Each of the two torsion springs that help lift a spin coater's lid needs a core to sit on, fixed at one end only.

The core stands out from a steel lug, 7 mm thick with a 5.0 mm bore, on the lid's hinge axis. Count lengths from the lug's outer face. The spring is 10.0 mm inside and 36 mm long when the lid is shut and it is wound up; slack, it opens to 10.3 mm. It must not slip off. A notch in the lid gives room up to 42 mm from the lug.

With the lid shut each spring gives 1.15 N m through legs 19 mm long, so 60 N at each leg. The two forces are opposite and 34 mm apart along the axis, and the core has to take that couple.

Solvent gets on it, and nobody will service it. 300 a year.

This is a headed pin, loaded in bending where it enters the lug. The couple is 60 × 34 = 2,040 N mm. A 5 mm shank has π × 5³ / 32 = 12.3 mm³, which makes about 165 MPa; 303 bar yields from about 190. That steel also turns freely and, passivated, stands the splashes.

The shank is 5.03 mm, 0.03 tight in its bore, and 7 mm long, so it fills the lug. It needs no screw that could work loose. The shoulder behind it seats on the lug's face.

The body is 9 mm across, which leaves 0.5 mm a side in the wound spring: the coils are guided but cannot lock on it. At 39 mm it is 3 mm longer than the wound spring, so the head does not squeeze the coils.

A head of 11 mm is wider than even the slack coil and keeps it on. It ends at 40.5 mm, 1.5 short of the notch's end. The spring therefore goes on before the arbor is pressed in.

The part in FreeCAD (millimetres):

```python
"""Spring arbor. Pressed in the hinge block's lug, 0.03 tight; its head keeps the spring on"""

import FreeCAD as App
import Part
from FreeCAD import Vector

C03 = 0.3
LUG_W = 7
ARBOR_SEAT = 5
ARBOR_D = 9
ARBOR_LENGTH = 39
ARBOR_HEAD = 1.5


def turned(points):
    """Revolves a profile of radii and levels."""
    corners = [Vector(r, 0, z) for r, z in points]
    face = Part.Face(Part.makePolygon(corners + corners[:1]))
    return face.revolve(Vector(0, 0, 0), Vector(0, 0, 1), 360)


ARBOR_PROFILE = [
    (0, -LUG_W),
    (ARBOR_SEAT / 2 + 0.015 - C03, -LUG_W), (ARBOR_SEAT / 2 + 0.015, -LUG_W + C03),
    (ARBOR_SEAT / 2 + 0.015, 0),
    (ARBOR_D / 2 - C03, 0), (ARBOR_D / 2, C03),
    (ARBOR_D / 2, ARBOR_LENGTH),
    (ARBOR_D / 2 + 1, ARBOR_LENGTH),
    (ARBOR_D / 2 + 1, ARBOR_LENGTH + ARBOR_HEAD - C03), (ARBOR_D / 2 + 1 - C03, ARBOR_LENGTH + ARBOR_HEAD),
    (0, ARBOR_LENGTH + ARBOR_HEAD),
]

result = turned(ARBOR_PROFILE)
Part.show(result)
```
